- Edge trim for the last stretch of a lifting deck's long side, up to the corner. The section chosen here will run all round the deck, 3.4 m per vehicle.
- Deck: 1,140 × 572 mm. The next trim on this side ends 191.5 mm from the corner; the trim of the short side meets this one at the corner.
- Behind it is a steel tube, its face 11 mm inside the deck's edge. The 2 mm deck sheet on the tube ends there too, with a raw edge.
- A rubber switch strip, 5 mm high, is stuck under the trim. With the deck down, 32 mm separates the deck's surface from the body's cover.
- The deck sometimes picks up a cart slightly askew, and hands touch the edge.
- No screws in view. 240 pieces a year.

About 410 m of one constant section a year justifies a small extrusion die, and aluminium 6063 extrudes cleanly. The piece is then only sawn and deburred: square at one end, 45° at the other, 190 mm long. Two mitres close the corner without a cap.

The section fills the 11 mm beside the tube and stands level with the deck sheet, covering its raw edge. It is 26 mm deep. With the 5 mm switch strip under it, 1 mm is left over the body's cover; another 2 mm of depth would press the switch whenever the deck is down.

A 10 mm bevel takes off the upper outer corner, so a cart that sits askew slides off it and a hand meets no sharp edge there. Two more edges lie within a hand's reach, and left square both would be sharp. The lower outer one has a radius of 0.5 mm, which comes with the die and leaves 10.5 mm of flat for the switch strip. The upright corner, 16 mm high, where the two mitres meet, has a radius of 3 mm. It is filed across both trims once they are bonded and before the switch strip goes on, and the file carries the 0.5 mm round its foot; the program draws it as filed.

The back is flat for bonding to the tube, which keeps screws out of view. A 1.5 mm joint to the next trim takes up saw tolerance and the aluminium's greater growth with heat.

CAD program (OpenSCAD, mm):

```openscad
// Short rim. x runs along the deck's long side from its middle, with the corner at x = 570; y = 0 is the deck's edge and z = 0 its surface.

$fn = 96;

DECK_L = 1140;
DECK_W = 572;
DECK_RIM = 26;
DECK_BEVEL = 10;
EDGE_R = 0.5;  // on the lower outer edge, from the die
CORNER_R = 3;  // on the upright corner, filed across both trims once they are bonded
RIM_SEAM_Y = 380;
STRIP_X = 250;
TUBE = [50, 25, 4];

RIM_T = DECK_W / 2 - STRIP_X - TUBE[0] / 2;
RIM_SECTION = [[0, -DECK_RIM], [0, -DECK_BEVEL], [-DECK_BEVEL, 0], [-RIM_T, 0], [-RIM_T, -DECK_RIM]];
length = DECK_L;
span = [RIM_SEAM_Y, DECK_L / 2];

half = length / 2 - 0.1;
eps = 1;

// from the corner's axis out to the rim's face, with the rounded foot
module corner_profile() {
    hull() {
        translate([0, -DECK_RIM]) square([EDGE_R, DECK_RIM]);
        translate([CORNER_R - EDGE_R, EDGE_R - DECK_RIM]) circle(EDGE_R);
        square([CORNER_R, eps]);
    }
}

// block with the upright corner and the lower outer edge rounded
module rounded_block() {
    run = span[1] - CORNER_R - span[0] + eps;
    hull() {
        translate([span[1] - CORNER_R, -CORNER_R, 0])
            rotate_extrude() corner_profile();
        translate([span[0] - eps, -CORNER_R, 0])
            rotate([90, 0, 90]) linear_extrude(run) corner_profile();
        translate([span[0] - eps, -RIM_T - eps, -DECK_RIM])
            cube([run, RIM_T + eps - CORNER_R, DECK_RIM + eps]);
    }
}

intersection() {
    translate([span[0], 0, 0])
        rotate([90, 0, 90]) linear_extrude(span[1] - span[0]) polygon(RIM_SECTION);
    rounded_block();
    // the mitre, cut from 1 outside the rounded faces
    translate([0, 0, -DECK_RIM - 1])
        linear_extrude(2 * (DECK_RIM + 1))
            polygon([[-half - 1, 1], [0, -half], [half + 1, 1]]);
}
```
